Seven peristaltic pumps stand in a row at the back of a blot processor, heads up and motors down. Design the plate that carries them: 150 a year, under occasional drips of buffer.

x from the machine's middle, y from the row's centre line, in mm.
- Support: two steel flanges along the whole length, from y = ±20 to ±37, with M4 threads at x = ±283, y = ±26. Side plates stand at x = ±295.
- Pumps: x = -178 to 218 at 66 pitch, about 0.3 kg each. Motor 37 across; flange 58 square and 3 thick; M3 × 6 screws at ±24 both ways.
- A spare opening for a stock 39 mm plug at x = -238.
- Two hood dampers, threaded M10 × 1, at x = ±275, y = 0. Each is pushed down with some 60 N as the hood shuts.
- Guard posts on M4 screws at x = ±257, y = ±28. The screws enter the plate by 4 mm, and the flanges have 5.5 mm holes under them for the tips.

Pumps are exchanged from above, and nobody can reach underneath.

The pumps must come off from above, so their screws need threads in the plate itself. Those threads lie over the supporting flanges, where a nut wouldn't fit. With 3 mm of pump flange, an M3 × 6 screw enters by 3 mm. A 4 mm plate takes that and keeps the tip 1 mm clear of the steel.

It is 5052 aluminium, which stands drips of buffer uncoated, 582 × 74 mm, laser cut flat and tapped in a jig. The flanges carry both long edges, so the plate spans only 40 mm and the pumps' 21 N hardly bends it.

The motor holes are 39 mm, 1 mm clear all round, and the spare opening is the same size. They end 0.5 mm short of the flanges.

The dampers pass 10.2 mm holes and are held by nuts. They sit midway between the flanges, so their 60 N acts on a span of only 40 mm and bends the plate little.

The model, in OpenSCAD:

```openscad
// Pump plate. The origin is on the bench, under the middle of the machine's front; the row's centre line lies at y = 475 and the plate's top at z = 355.

$fn = 96;

SIDES = [-1, 1];
CLEAR_4 = 4.5;  // ISO 273 medium
INNER = 295;  // half the width between the walls
STAY_X = 273;
STAY_T = 4;
FLANGE_HOLE = 11;
TABBED_HALF = INNER - 5;
WELL_BACK = 438;
SHELF_Y = 512;
PUMPS = 7;
PUMP_FIRST = -178;
PUMP_PITCH = 66;
PUMP_Y = 475;
PUMP_Z = 355;
PUMP_PLATE_T = 4;
PUMP_HOLE = 39;
PUMP_SCREW = 24;
SPARE_X = -238;
GUARD_POST_X = 257;
PLATE_SCREW_X = 283;

PUMP_X = [for (k = [0 : PUMPS - 1]) PUMP_FIRST + k * PUMP_PITCH];

module grid(dx, dy) {
    for (i = SIDES, j = SIDES)
        translate([i * dx / 2, j * dy / 2])
            children();
}

module rounded_rectangle(width, height, r) {
    offset(r = r)
        square([width - 2 * r, height - 2 * r], center = true);
}

module plate_profile() {
    difference() {
        rounded_rectangle(2 * TABBED_HALF + 2, SHELF_Y - WELL_BACK, 3);

        for (x = concat([SPARE_X], PUMP_X))
            translate([x, 0])
                circle(d = PUMP_HOLE);

        // plate screws
        grid(2 * PLATE_SCREW_X, SHELF_Y - WELL_BACK - 2 * FLANGE_HOLE)
            circle(d = CLEAR_4);

        // pump screws
        for (x = PUMP_X)
            translate([x, 0])
                grid(2 * PUMP_SCREW, 2 * PUMP_SCREW)
                    circle(d = 3);

        // dampers
        for (side = SIDES)
            translate([side * (STAY_X + STAY_T / 2), 0])
                circle(d = 10.2);

        // guard posts
        grid(2 * GUARD_POST_X, 56)
            circle(d = 4);
    }
}

translate([0, PUMP_Y, PUMP_Z - PUMP_PLATE_T])
    linear_extrude(height = PUMP_PLATE_T)
        plate_profile();
```
